We need the roof of a quadcopter body, 2,000 a year. It ties eight posts together and carries the battery.

All positions are from the body's centre, x right and y forward, in mm. The posts are 5 across with M3 threads, at (±14, ±27.7), (±12, 69.7) and (±10, -74). Propeller discs of 63.5 radius turn beside the plate, centred on (±83.1, ±74.3). A driver must reach screws from above at (±26.9, ±36.4).

Two camera plates, 2 thick and centred on x = ±10.5, push tabs up through the roof at y 39.5 to 43.7 and 61.3 to 65.5. The tabs are 2 high above its lower face. The camera between them tilts upward and needs a view. A 1/4-inch SMA socket goes near the tail.

The battery presses with 24 N between the middle posts, under a strap. Hard landings also twist the body through the posts. Every gram counts, and carbon or glass sheet cannot be cut here.

I take 2 mm phenolic laminate, level with the tabs and half the weight of aluminium. It is drilled and routed from sheet.

The battery case is mild: 24 N at the middle of a 55.4 mm span is 332 N mm. Beside the two long windows 15.8 mm of width remains, so the stress is 32 MPa against about 100. Twisting in a hard landing is the harder case. I estimate 74 MPa, to be tested.

The plate is 30.4 mm wide at the nose, about 4.4 mm clear of each disc, and swells to 34.2 mm round the middle posts. That still leaves the driver free. The front is forked: the arms reach the nose posts and the gap between them opens the camera's view.

The tab slots are 2.1 mm wide with round ends that stop the tabs' corners. A 7 mm hole at y = -55.4 takes the antenna socket. Further windows save weight, and there are two cross slots of 20.2 x 4.2 mm.

The part in build123d (millimetres):

```python
"""Top plate."""

import math
from build123d import *

TOP_T = 2
CAMERA_T = 2
M3_HOLE = 3.2
NOSE_POST, MIDDLE_POST, TAIL_POST = (12, 69.7), (14, 27.7), (10, -74)
CAMERA_W = 19  # micro camera, M2 side screws
CAMERA_X = (CAMERA_W + CAMERA_T) / 2
CAMERA_REAR, CAMERA_FRONT = 39.5, 65.5
TAB_L = 4.2
TAB_SIDE_PLAY, TAB_END_PLAY = 0.1, 0.05  # a push fit
SLOT_W = CAMERA_T + TAB_SIDE_PLAY
SLOT_RUNOUT = (SLOT_W - math.sqrt(SLOT_W**2 - CAMERA_T**2) + TAB_END_PLAY) / 2  # the round end stops the tab's corners
TOP_TABS = [(CAMERA_REAR + TAB_L / 2, TAB_L), (CAMERA_FRONT - TAB_L / 2, TAB_L)]
WINDOW_R = 1.1
TOP_X, TOP_BULGE_X, TOP_NECK_X = 15.2, 17.1, 13
TOP_OUTLINE = [
    (7.7, 59, 7.5), (8.7, 71, 2), (11, 73, 2), (TOP_X, 73, 1), (TOP_X, 62, 1), (TOP_NECK_X, 59.5, WINDOW_R),
    (TOP_NECK_X, 45.4, WINDOW_R), (TOP_X, 42.8, 1), (TOP_X, 35.7, 2), (TOP_BULGE_X, 32.4, 2), (TOP_BULGE_X, 23, 4),
    (TOP_X, 18.5, 4), (TOP_X, -18.5, 4), (TOP_BULGE_X, -23, 4), (TOP_BULGE_X, -32.4, 2), (TOP_X, -35.7, 2),
    (13.8, -77.7, 3.6), (7.1, -77.7, 3.6), (2.6, -63.8, 3.3),
]
BROW_WINDOW = [(8.6, 42.2, 1), (8.6, 56, WINDOW_R), (6.3, 58, WINDOW_R), (2.2, 56.1, WINDOW_R), (2.2, 49.4, 1), (5.2, 49.9, 1)]
CROWN_WINDOW = dict(at=(0, 39.1), length=14.8, flat=6.2, width=7.9)
SMALL_WINDOW = dict(at=(5, MIDDLE_POST[1]), length=8.6, flat=3.2, width=4.8)
LONG_WINDOW = [(2.9, 11.4, 1.2), (10.2, 7.3, 3), (10.2, -24.7, 1.2), (2.9, -20.6, 3)]  # the foam pad glued on under the battery has the same
CROSS_SLOT_Y, CROSS_SLOT_L, CROSS_SLOT_W = (16.3, -31.4), 20.2, 4.2
TAIL_WINDOW = [(10.2, -38, 1.5), (9.8, -56.8, 1), (6.3, -48.9, 1), (3.2, -49.6, WINDOW_R), (3.2, -40.5, 1.5)]
SLANT_WINDOW = [(9.5, -59.8, 2), (9.5, -68.2, 1), (5.8, -63.6, 2), (5.8, -55.2, 1)]
ANTENNA_Y, ANTENNA_D = -55.4, 7  # passes an SMA bulkhead socket


def left_and_right(*places):
    return [(side * x, y) for x, y in places for side in (1, -1)]


def four_corners(x, y):
    return left_and_right((x, y), (x, -y))


END_POSTS = left_and_right(NOSE_POST, TAIL_POST)
MIDDLE_POSTS = four_corners(*MIDDLE_POST)


def in_full(corners):
    return [(*corner, 0, 0)[:4] for corner in corners]


def both_halves(half, bow=0):
    """A symmetric outline from its right half. bow: the radius of the edge that closes it."""
    right = in_full(half)
    arcs = [bow, *(arc for *_, arc in right)]
    left = [(-x, y, r, arc) for (x, y, r, _), arc in zip(right, arcs)][::-1]
    if right[-1][0] == 0:
        right.pop()
    if left[-1][0] == 0:
        left.pop()
    return right + left


def outline(corners):
    """The sketch inside a list of corners."""
    corners = in_full(corners)
    with BuildSketch() as sketch:
        with BuildLine():
            for (x, y, _, arc), following in zip(corners, corners[1:] + corners[:1]):
                if arc:
                    RadiusArc((x, y), following[:2], arc)
                else:
                    Line((x, y), following[:2])
        make_face()
        for x, y, radius, _ in corners:
            if radius:
                fillet(sketch.vertices().sort_by_distance((x, y, 0))[0], radius)
    return sketch.sketch


def hexagon(at, length, flat, width):
    """A six-sided window that points fore and aft."""
    half = [(0, length / 2), (width / 2, flat / 2), (width / 2, -flat / 2), (0, -length / 2)]
    return outline([(at[0] + x, at[1] + y, WINDOW_R) for x, y, *_ in both_halves(half)])


def tab_slots(tabs):
    """The right camera plate's slots. Their round ends run out past the tabs' corners."""
    with BuildSketch() as sketch:
        for y, length in tabs:
            with Locations((CAMERA_X, y)):
                SlotOverall(length + 2 * SLOT_RUNOUT, SLOT_W, rotation=90)
    return sketch.sketch


with BuildPart() as plate:
    extrude(outline(both_halves(TOP_OUTLINE)), TOP_T)
    with BuildSketch():  # windows and slots in left and right pairs
        for window in (BROW_WINDOW, LONG_WINDOW, TAIL_WINDOW, SLANT_WINDOW):
            add(outline(window))
        add(hexagon(**SMALL_WINDOW))
        add(tab_slots(TOP_TABS))
        mirror(about=Plane.YZ)
    extrude(amount=TOP_T, mode=Mode.SUBTRACT)
    with BuildSketch():  # openings on the centre line
        add(hexagon(**CROWN_WINDOW))
        with Locations(*[(0, y) for y in CROSS_SLOT_Y]):
            SlotOverall(CROSS_SLOT_L, CROSS_SLOT_W)
    extrude(amount=TOP_T, mode=Mode.SUBTRACT)
    with Locations((0, ANTENNA_Y)):
        Hole(ANTENNA_D / 2)
    with Locations(*END_POSTS, *MIDDLE_POSTS):
        Hole(M3_HOLE / 2)

result = plate.part
```
